When this 11 kg drone lands under its parachute on turf, one piece under the nose meets the ground first and takes 2,400 N upward. With x aft from the nose tip and depths below the pod's axis, the belly it sits on is 41.5 mm deep at x = 140, 46.7 at 175, 49 at 200, 51.5 at 255 and 52.2 at 275, and nearly flat for 14 mm either side of the middle. At rest the pod lies 6° nose down with its nose tip 35 mm above the ground, and the piece must then lie flat on the ground; a camera window starts at x = 296. The yearly need is 40.

The piece has to fill a wedge between a belly that curves and a ground plane tilted by 6°. I sinter it in PA12, since its top can then copy the belly with 0.1 mm left for glue. The top is cut with the belly's true outer shape (wall 0), moved down by 0.1 mm. A wall of -0.1 would leave less than 0.02 mm, because the belly shape hardly grows with it. Sheet would need bending and packing to do the same.

It runs from x = 140 to 275, well clear of the window, and is 24 mm wide so that it stays on the belly's flat. The sole lies in the ground plane from x = 175 to 255, so the skid stands 7 mm proud in front and 10.5 mm at the back. Both ends slope up to a 1.4 mm edge, and the sole's corners are rounded, so that it slides over grass instead of digging in.

About 62 mm of the sole stays flat: 2,400 / (62 × 24) = 1.6 MPa, which is little for nylon. The solid section passes this straight into the belly.

The part in build123d (millimetres):

```python
"""Belly skid."""

import functools
import math
from build123d import *

BOND = 0.1  # glue line
REST_PITCH = 6  # it rests nose down, on the belly skid and both tip skids
NOSE_HEIGHT = 35
POD_ROWS = [  # x, half width at the chine, height of the back, depth of the keel
    (0, 0, 0, 0), (16, 15, 21, 11), (50, 27, 42, 20), (120, 45, 71, 38), (200, 62, 91, 49), (300, 73, 101, 53), (400, 78, 101, 56), (480, 80, 99, 58),
    (620, 83, 93, 62), (750, 85, 86, 66), (830, 86, 83, 69), (910, 82, 80, 66), (990, 68, 76, 56), (1045, 50, 66, 45), (1095, 27, 52, 31)]
KEEL_FLAT = 0.42  # share of the half width
SKID_X, SKID_WIDTH = (140, 275), 24
NOSE_FRAME_X = 102


def smooth(rows, x):
    """The row at x, on curves that pass through the given rows and never overshoot them."""
    steps = [b[0] - a[0] for a, b in zip(rows, rows[1:])]
    rates = [[(v - u) / h for u, v in zip(a, b)] for a, b, h in zip(rows, rows[1:], steps)]
    slopes = [rates[0], *([2 * p * q / (p + q) if p * q > 0 else 0 for p, q in zip(a, b)] for a, b in zip(rates, rates[1:])), rates[-1]]
    k = max(0, min(sum(row[0] <= x for row in rows) - 1, len(steps) - 1))
    h = steps[k]
    t = (x - rows[k][0]) / h
    return [(1 + 2 * t) * (1 - t) ** 2 * a + t * (1 - t) ** 2 * h * p + t * t * (3 - 2 * t) * b + t * t * (t - 1) * h * q
            for a, b, p, q in zip(rows[k], rows[k + 1], slopes[k], slopes[k + 1])][1:]


def outline(corners, plane=Plane.XY):
    """A closed wire through corners (u, v); a third number rounds that corner, from so far along each side."""
    points, runs, edges = [Vector(*c[:2]) for c in corners], [], []
    for k, corner in enumerate(corners):
        run = [points[k]]
        if len(corner) > 2:
            a, b = (points[k - 1] - points[k]).normalized(), (points[(k + 1) % len(points)] - points[k]).normalized()
            half = math.radians(a.get_angle(b)) / 2
            run = [points[k] + way * corner[2] for way in (a, (a + b).normalized() * ((1 - math.sin(half)) / math.cos(half)), b)]
        runs.append([plane.from_local_coords(p) for p in run])
    for run, after in zip(runs, runs[1:] + runs[:1]):
        edges += [Edge.make_three_point_arc(*run)] if len(run) > 1 else []
        edges.append(Edge.make_line(run[-1], after[0]))
    return Wire(edges)


def symmetric(corners):
    return [*corners, *[(-c[0], *c[1:]) for c in reversed(corners)]]


def profile(corners):
    """Adds the face inside these corners to the sketch."""
    face = Face(outline(corners))
    add(face if face.normal_at().Z > 0 else -face)


@functools.cache
def pod_size(x, wall=0.0):
    """Half width of the back and of the belly, height and depth at x, so far inside the outer face."""
    rows = [(math.sqrt(row[0]), *row[1:]) for row in POD_ROWS]
    turns = [math.radians(a) for a in range(-80, 81, 10)] if wall else [0]
    near = [(smooth(rows, math.sqrt(max(x + wall * math.sin(a), 0))), wall * math.cos(a)) for a in turns]
    return [min(row[k] - share * depth for row, depth in near) for k, share in ((0, 1), (0, 1.25), (1, 1), (2, 1))]


def belly_corners(size):
    _, w, _, k = size
    return [(KEEL_FLAT * w, -k, 0.13 * w), (w, 0)]


@functools.cache
def pod_body(corners, start, end, wall=0.0):
    """The back, the belly or both from start to end; with wall, the room inside."""
    a, b = math.sqrt(start), math.sqrt(end)
    count = max(round((b - a) * 2), 8)
    stations = [(a + (b - a) * k / count) ** 2 for k in range(-2 if start > NOSE_FRAME_X / 2 else 0, count + 4)]
    loft_ = Solid.make_loft([outline(symmetric(corners(pod_size(x, wall))), Plane.YZ.offset(x)) for x in stations])
    slab_from = start if start > stations[0] + 0.01 else start - 1
    return loft_.intersect(Solid.make_box(end - slab_from, 400, 400, Plane((slab_from, -200, -200)))).solids()[0]


sole = lambda x: -(NOSE_HEIGHT + x * math.sin(math.radians(REST_PITCH))) / math.cos(math.radians(REST_PITCH))
(a, b), keel = SKID_X, lambda x: -pod_size(x)[3]
with BuildPart() as skid:
    with BuildSketch(Plane.XZ):
        profile([(a, keel(a) + 1), (a, keel(a) - 1.5), (a + 35, sole(a + 35), 10), (b - 20, sole(b - 20), 8), (b, keel(b) - 1.5), (b, keel(a) + 1)])
    extrude(amount=SKID_WIDTH / 2, both=True)
    add(pod_body(belly_corners, a - 5, b + 5).moved(Pos(0, 0, -BOND)), mode=Mode.SUBTRACT)  # lowered, as a negative wall hardly makes it grow

result = skid.part
```
